A control box with handles is fixed to the front of a 20 mm square post with 3 mm corner radii, and one of these plates lies on each side of that post. Four M6 bolts run through both plates and the box on a 50 mm square centred on the post, passing beside it; they are tightened to 2 N m above their lock nuts' drag. Somebody may shove one handle with 150 N at 252 mm from the post, and the box must not turn. The post is stainless steel 304 and hangs in a wet hall. Twenty are needed a year.

The shove makes 150 N x 252 mm = 38 N m. Friction under lightly tightened bolts is a poor thing to trust with that, so the front plate is welded to the post along both corners; the moment as a couple over 20 mm is about 27 N per mm of weld. The rear plate is only clamped. Both are 304, to match the post.

The bolts stand 18 mm outside the flat of the post, so tightening bends the rear plate. At 2 N m and a nut factor of 0.25 a bolt pulls about 1.3 kN, and two of them on a section 70 mm wide and 5 mm thick (292 mm³) give roughly 165 MPa, still elastic.

A 70 mm square leaves 10 mm from each bolt's centre to the edge. The outline, 5 mm corners and four 6.6 mm holes are one laser cut, with no bend.

CAD program (CadQuery, mm):

```python
"""Bracket plate. One lies on each side of the post; they stay elastic at 2 N m on the four bolts, over the lock nuts' own drag.
The front one is welded along both corners of the post, so that a hand on one grip can't turn the box"""

import cadquery as cq

PLATE_T = 5
BRACKET_W, BRACKET_PITCH, CORNER_R = 70, 50, 5
BRACKET_SCREWS = [(sx * BRACKET_PITCH / 2, sz * BRACKET_PITCH / 2) for sx in (-1, 1) for sz in (-1, 1)]
CLEARANCE = {3: 3.4, 4: 4.5, 5: 5.5, 6: 6.6, 8: 9}

plate = (
    cq.Workplane("XY")
    .rect(BRACKET_W, BRACKET_W)
    .extrude(PLATE_T)
    .edges("|Z")
    .fillet(CORNER_R)
    .faces(">Z")
    .workplane(origin=(0, 0, PLATE_T))
    .pushPoints(BRACKET_SCREWS)
    .hole(CLEARANCE[6])
)

result = plate
```
